The last gear in a tiller's side gearbox sits on the end of the rotor's shaft and drives it. Distances are outward from the outer side of the rotor bearing's inner ring.

1. Mate: an idler of 38 teeth, module 6, 20°, profile shift −0.2, turning at 156 rpm, its face from 5 to 45 mm, its axis 198 mm away. The rotor must turn at about 211 rpm.
2. Torque: 1,673 N m, with shocks from stones.
3. Shaft: six splines, 48 mm over, 39 mm root, 12 mm wide, from 0 to 44.5 mm.
4. An end washer presses on this gear, which must pass the clamping force to the bearing's inner ring, 69 mm across. The outer ring and its hub lie flush at 0 and stand still.
5. The case wall is 94 mm from the axis; the case floor, around the bearing's hub, is at 1 mm and the cover is at 62 mm.
6. Oil bath. 400 a year.

Speed and centre distance agree on 28 teeth: 38 × 156 / 211 = 28, and (38 + 28) × 6 / 2 = 198 mm. A profile shift of +0.2 cancels the idler's −0.2. The tips reach 91.2 mm, inside the 94 mm wall.

The tooth force is 1,673 / 0.084 = 19.9 kN. Over the idler's full 40 mm face, with a form factor of 0.37, the root sees 19,900 / (40 × 6 × 0.37) = 224 MPa. The teeth also have to bear shocks and wear, so the gear is 16MnCr5, hobbed and case-hardened.

A hub 5 mm long and 68 mm across stands on the inner side. It carries the clamping force to the inner ring and keeps the teeth 5 mm clear of the standing hub and 4 mm clear of the case floor. It is far smaller than the tooth roots, so the hob runs out freely.

The gear ends at 45 mm, 0.5 mm past the shaft, so the washer clamps the gear. The broached slots use the whole 45 mm: about 70 MPa on the splines' sides.

The model, in CadQuery:

```python
"""Rotor gear.

z runs outward from the inner side of the teeth, which is 5 mm from the bearing's inner ring.
GEAR_Z and HUB_FACE are measured from the back of the case.
"""

import cadquery as cq
from math import acos, atan2, cos, degrees, hypot, pi, radians, sin, tan


def polar(r, angle, start=(0, 0)):
    return (start[0] + r * cos(radians(angle)), start[1] + r * sin(radians(angle)))


ROTOR_SPLINE = (48, 39, 12)
SPLINE_PLAY, SPLINE_ROOM, SLOT_R = 0.1, 1, 0.8
MODULE = 6
GEAR_W = 40
BACKLASH = 0.25
HUB_FILLET = 1.2
ROTOR_GEAR = (28, 0.2)
GEAR_Z = 27
HUB_FACE = 22


def spline_bore(spline):
    return spline[1] + SPLINE_ROOM


def spline_slots(spline):
    slot = (
        cq.Workplane("XY")
        .box(spline[0] + SPLINE_ROOM, spline[2] + SPLINE_PLAY, 400)
        .edges("|Z")
        .fillet(SLOT_R)
    )
    return [slot.rotate((0, 0, 0), (0, 0, 1), angle) for angle in (0, 60, 120)]


def involute(m, z, shift, r):
    """Half a tooth's angle at radius r."""
    inv = lambda a: tan(a) - a
    return degrees(
        (pi / 2 + 2 * shift * tan(radians(20)) - BACKLASH / m) / z
        + inv(radians(20))
        - inv(acos(min(1, m * z / 2 * cos(radians(20)) / r)))
    )


def tip_radius(gear):
    return MODULE * (gear[0] / 2 + 1 + gear[1])


def spur_teeth(gear):
    z, shift = gear
    root, tip = tip_radius(gear) - 2.25 * MODULE, tip_radius(gear)
    low = root + (0.47 - shift / 4) * MODULE
    radii = [low + (tip - low) * (k / 4) ** 1.5 for k in range(5)]
    flank = [(r, involute(MODULE, z, shift, r)) for r in radii]
    foot = flank[0][1] + degrees((0.38 + 1.4 / z - shift / 4) * MODULE / root)  # the root's fillet, wider on small gears

    # middle of the root's fillet, an arc tangent to the root circle
    x, y = polar(low, foot - flank[0][1], start=(-root, 0))
    fillet_r = (x**2 + y**2) / (2 * x)
    sweep = degrees(atan2(y, fillet_r - x))
    x, y = polar(fillet_r, 180 - sweep / 2, start=(root + fillet_r, 0))
    mid_r, mid_angle = hypot(x, y), foot - degrees(atan2(y, x))

    teeth = cq.Workplane("XY").moveTo(*polar(root, -foot))
    for a in (360 * k / z for k in range(z)):
        rise = [polar(r, a - half) for r, half in flank]
        fall = [polar(r, a + half) for r, half in reversed(flank)]
        teeth = (
            teeth.threePointArc(polar(mid_r, a - mid_angle), rise[0])
            .spline(rise[1:], includeCurrent=True)
            .threePointArc(polar(tip, a), fall[0])
            .spline(fall[1:], includeCurrent=True)
            .threePointArc(polar(mid_r, a + mid_angle), polar(root, a + foot))
            .threePointArc(polar(root, a + 180 / z), polar(root, a + 360 / z - foot))
        )
    return teeth.close()


ROTOR_HUB = (34, GEAR_Z - HUB_FACE)
gear = ROTOR_GEAR
spline = ROTOR_SPLINE
hub = ROTOR_HUB

boss = (
    cq.Workplane("XZ")
    .moveTo(0, -hub[1])
    .lineTo(hub[0], -hub[1])
    .lineTo(hub[0], -HUB_FILLET)
    .tangentArcPoint((hub[0] + HUB_FILLET, 0), relative=False)
    .lineTo(hub[0] + 5, 0)
    .lineTo(hub[0] + 5, GEAR_W)
    .lineTo(0, GEAR_W)
    .close()
    .revolve(360, (0, 0), (0, 1))
)

wheel = spur_teeth(gear).extrude(GEAR_W).union(boss)
wheel = wheel.cut(cq.Workplane("XY").circle(spline_bore(spline) / 2).extrude(200, both=True))
for slot in spline_slots(spline):
    wheel = wheel.cut(slot)

result = wheel
```
